We need the chassis of a brick-built classroom rover. Everything pins to it on an 8 mm grid. Pins are 4.8 mm, with a 6.1 x 0.75 collar and lips that catch 7.3 from the joint face.

Datum is the chassis centre, x forward, y left:
- motor units below: pins at x = 8 and 40, y = ±32 and ±40
- controller on top: pins at x = -72 and -8, y = ±8; four screw heads, 5.6 x 0.7, face down at the same x, y = ±40
- front sensor on top, x = 72, and line sensors below, x = 64: pins at y = ±8
- bridge on top: pins at x = 8, 16, 48 and 56, y = ±16
- tail: two horizontal pins entering at x = -76, y = ±16

The tyres' inner faces are at y = ±45, from x = 2 to 46. Loaded, the rover weighs 5 N and stands on an axle at x = 24 and a caster at x = -88. Pupils should find free holes everywhere, including round the edges. It's used indoors, and we make 5,000 a year.

The tail pins fix the rear edge at x = -76, and the same length forward takes the front sensor. That gives 19 x 11 pitches, 151.8 x 87.8 x 8 mm, which clears the tyres by 1.1 mm a side.

It is injection-moulded in ABS, parted at mid-thickness, with 0.6° of draft both ways on its outline, holes and slots. The outer rows alternate 28 upright holes with 28 edge holes, because the two kinds would cut into each other at the same place. The controller's screw heads fall on upright holes and sink into their 0.8 mm counterbores. Each edge hole ends in a slot, 7.1 mm in from the joint, that takes the pin's lips.

Four-pointed pockets, 2.9 deep from both faces, leave a 2.2 mm web and avoid thick lumps between holes. They and the shallow hollows over and under the edge holes have 0.6° of draft too, opening toward the faces. With straight walls, the 128 pockets in each face would rub on the mould over their whole 2.9 mm as the plate comes out. Strength is ample: 5 N in the middle of the 112 mm span gives 140 N mm. Eight ligaments of 3.15 x 6.4 between the holes carry that at about 0.8 MPa.

The part in build123d (millimetres):

```python
"""Plate."""

import math
from build123d import *

PITCH = 8
HOLE_D = 4.85
CBORE_D, CBORE_DEPTH = 6.2, 0.8
BEAM_T = 7.8
BRICK_GAP = 0.2  # between neighbours on the grid
DRAFT = 0.6
CORE_DEPTH = 2.9
PLATE_COLUMNS, PLATE_ROWS = 9, 5  # holes to each side of the middle one
STAR_RING_D, STAR_TIP_R = 8.1, 0.4  # the four-pointed core-outs between the holes
EDGE_SLOT_AT, EDGE_SLOT_W, EDGE_HOLE_L = 7.1, 0.8, 7.5  # an edge hole ends in a slot that takes the pin's lip
EDGE_RIM, EDGE_HUMP_R, EDGE_HUMP_SINK = 1.3, 4.5, 0.4
SIDES = (-1, 1)  # right, left
SLOPE = math.tan(math.radians(DRAFT))


def at(x=0, y=0, z=0, turn=0):
    return Location((x, y, z), (0, 0, turn))


def over(x=0, y=0, z=0, turn=0):
    """Upside down, for the pockets in the underside."""
    return at(x, y, z, turn) * Rot(180, 0, 0)


def pin_hole(length, far_depth=CBORE_DEPTH, waist=None):
    """The room of a brick hole from z = 0 down, counterbored at both ends and drafted both ways from its waist."""
    waist = waist or (length / 2 if far_depth else length)
    bore, seat = HOLE_D / 2, CBORE_D / 2
    near = [(0, 0), (seat + CBORE_DEPTH * SLOPE, 0), (seat, -CBORE_DEPTH), (bore + (waist - CBORE_DEPTH) * SLOPE, -CBORE_DEPTH)]
    middle = [(bore, -waist)] if CBORE_DEPTH < waist < length - far_depth else []
    far = [(bore + (length - far_depth - waist) * SLOPE, far_depth - length)]
    if far_depth:
        far += [(seat, far_depth - length), (seat + far_depth * SLOPE, -length)]
    with BuildPart() as room:
        with BuildSketch(Plane.XZ):
            Polygon(*reversed([*near, *middle, *far, (0, -length)]), align=None)
        revolve(axis=Axis.Z)
    return room.part


def edge_cell():
    """The room round an edge hole that runs from the origin toward -x: hole, lip slot, and the hollows over and under its tube."""
    with BuildPart() as hollow:
        with BuildSketch(Plane.XY.offset(PITCH / 2)), Locations((-EDGE_RIM, 0)):
            Rectangle(EDGE_SLOT_AT + EDGE_SLOT_W / 2 - EDGE_RIM, CBORE_D, align=(Align.MAX, Align.CENTER))  # runs into the lip slot
        extrude(amount=-CORE_DEPTH, taper=DRAFT)
        with Locations((0, 0, PITCH / 2 - EDGE_HUMP_SINK - EDGE_HUMP_R)):
            Cylinder(EDGE_HUMP_R, 2 * PITCH, rotation=(0, 90, 0), mode=Mode.SUBTRACT)
        with BuildSketch(), Locations((-EDGE_SLOT_AT - EDGE_SLOT_W / 2, 0)):
            Rectangle(EDGE_SLOT_W, CBORE_D)
        extrude(amount=PITCH / 2, taper=-DRAFT)
        mirror(about=Plane.XY)
        add(Rot(0, 90, 0) * pin_hole(EDGE_HOLE_L, 0))
    return hollow.part


def star_core():
    """The room between four brick holes, from z = 0 down: it follows their rings, ends in four round tips, and opens toward z = 0."""
    apart = STAR_RING_D / 2 + STAR_TIP_R
    tip = PITCH / 2 - math.sqrt(apart**2 - (PITCH / 2) ** 2)
    touch = tip + (PITCH / 2 - tip) * STAR_TIP_R / apart
    with BuildPart() as core:
        with BuildSketch(Plane.XY.offset(-CORE_DEPTH)):
            Rectangle(2 * touch, 2 * touch)
            with GridLocations(PITCH, PITCH, 2, 2):
                Circle(STAR_RING_D / 2, mode=Mode.SUBTRACT)
            with PolarLocations(tip, 4):
                Circle(STAR_TIP_R)
        extrude(amount=CORE_DEPTH, taper=-DRAFT)
    return core.part


def perforated(outline, holes, cores, edge_holes):
    """A plate one pitch thick about z = 0."""
    with BuildPart() as part:
        extrude(outline, amount=PITCH / 2, taper=DRAFT)
        mirror(about=Plane.XY)
        with Locations(*(face(x, y, s * PITCH / 2) for x, y in cores for face, s in zip((over, at), SIDES))):
            add(star_core(), mode=Mode.SUBTRACT)
        with Locations(*((x, y, PITCH / 2) for x, y in holes)):
            add(pin_hole(PITCH), mode=Mode.SUBTRACT)
        with Locations(*edge_holes):
            add(edge_cell(), mode=Mode.SUBTRACT)
    return part.part


PLATE_END, PLATE_SIDE = (PLATE_COLUMNS + 0.5) * PITCH, (PLATE_ROWS + 0.5) * PITCH
PLATE_EDGE_HOLES = [
    *(at(s * PLATE_END, j * PITCH, turn=90 - 90 * s) for s in SIDES for j in range(1 - PLATE_ROWS, PLATE_ROWS, 2)),
    *(at(i * PITCH, s * PLATE_SIDE, turn=90 * s) for s in SIDES for i in range(1 - PLATE_COLUMNS, PLATE_COLUMNS, 2)),
]

with BuildSketch() as outline:
    RectangleRounded(2 * PLATE_END - BRICK_GAP, 2 * PLATE_SIDE - BRICK_GAP, BEAM_T / 2)
holes = [(i * PITCH, j * PITCH) for i in range(-PLATE_COLUMNS, PLATE_COLUMNS + 1) for j in range(-PLATE_ROWS, PLATE_ROWS + 1)
         if (abs(i) < PLATE_COLUMNS and abs(j) < PLATE_ROWS) or (i % 2 and j % 2)]
cores = [((i + 0.5) * PITCH, (j + 0.5) * PITCH) for i in range(1 - PLATE_COLUMNS, PLATE_COLUMNS - 1) for j in range(1 - PLATE_ROWS, PLATE_ROWS - 1)]

result = perforated(outline.sketch, holes, cores, PLATE_EDGE_HOLES)
```
